Design the screw that tightens a robot's track belt by pushing a sliding axle block rearward. The screw may turn but must not travel.

Datum: the rear face of a 16 mm thick bridge in the track frame, with forward positive. The bridge has a notch 8.1 mm wide, open to one side. In front of it is a window from 16 to 39 mm, 31 mm high, where spanners reach in from the side only. The screw must be turned and locked there.

The block is aluminium 6061-T6 and has an M8 thread 29 mm deep. Its front face moves between -4 mm with the belt slack and -23 mm with it tight. The belt pushes the block against the screw with up to 440 N. It sits in mud and water and must still turn after a season. Yearly number: 120.

Mud and the need to turn freely lead me to stainless 303, turned and threaded from both ends, with a milled hexagon. Stainless alone is not enough: in wet mud the block's aluminium thread corrodes against it and can seize. Both threads therefore get waterproof anti-seize paste at assembly.

A collar 14 mm across and 4 thick takes the belt's push on the rear of the bridge. An 8 mm neck lies in the notch, so the screw drops in from the side. A standard M8 nut in the window pulls the collar tight against the bridge and locks everything. Its thread starts 4 mm inside the bridge, so the nut can always clamp.

The front end is a hexagon 5.5 mm across flats and 8 long. Its corners are trimmed to 6.3 mm, so the nut passes over it. It ends 6 mm short of the window's far wall.

The rear thread reaches 27 mm behind the collar. With the belt fully tight 8 mm is still in the block, one diameter, which is ample for 440 N.

The part in FreeCAD (millimetres):

```python
"""Tension screw."""

import math

import FreeCAD as App
import Part
from FreeCAD import Vector

WHEELBASE = 600
IDLER_X = -WHEELBASE / 2
SLIDER_FRONT = 45
SLACKEN = 9
BRIDGE = (-226, -242)


def half_section(outside):
    """The section of a solid round piece about Z: its outside as (diameter, z), with z rising."""
    points = [Vector(0, d / 2, z) for d, z in [(0, outside[0][1]), *outside, (0, outside[-1][1])]]
    return Part.Face(Part.makePolygon(points + points[:1]))


def steps(start, *lengths):
    """A stepped outline from z = start: (diameter, z at which it ends)."""
    starts = [start, *(z for _, z in lengths)]
    return [(d, at) for (d, z), before in zip(lengths, starts) for at in (before, z)]


TENSION_REACH, TENSION_HEX, TENSION_COLLAR = 27, (5.5, 8), BRIDGE[1] - (IDLER_X + SLIDER_FRONT + SLACKEN)
TENSION_NECK = TENSION_COLLAR + BRIDGE[0] - BRIDGE[1]
TENSION_THREAD = (TENSION_NECK - 4, TENSION_NECK + 9)
TENSION_END = TENSION_THREAD[1] + TENSION_HEX[1]
TENSION_SCREW = [(6.6, -TENSION_REACH), *steps(0.7 - TENSION_REACH, (8, -2.5), (6.2, 0), (14, TENSION_COLLAR), (8, TENSION_THREAD[1] - 0.8)), *steps(TENSION_THREAD[1], (6.3, TENSION_END))]


def make_tension_screw():
    """Collar and lock nut clamp it to the frame's bridge. Z points forward from the back of the collar; the bridge's rear face is at z = 4."""
    screw = half_section(TENSION_SCREW).revolve(Vector(0, 0, 0), Vector(0, 0, 1), 360)

    corner_r = TENSION_HEX[0] / 2 / math.cos(math.pi / 6)
    corners = [
        Vector(corner_r * math.cos(i * math.pi / 3), corner_r * math.sin(i * math.pi / 3), TENSION_THREAD[1])
        for i in range(6)
    ]
    hexagon = Part.Face(Part.makePolygon(corners + corners[:1])).extrude(Vector(0, 0, TENSION_HEX[1]))
    around = Part.makeCylinder(8, TENSION_HEX[1], Vector(0, 0, TENSION_THREAD[1]))
    return screw.cut(around.cut(hexagon))


result = make_tension_screw()
Part.show(result)
```
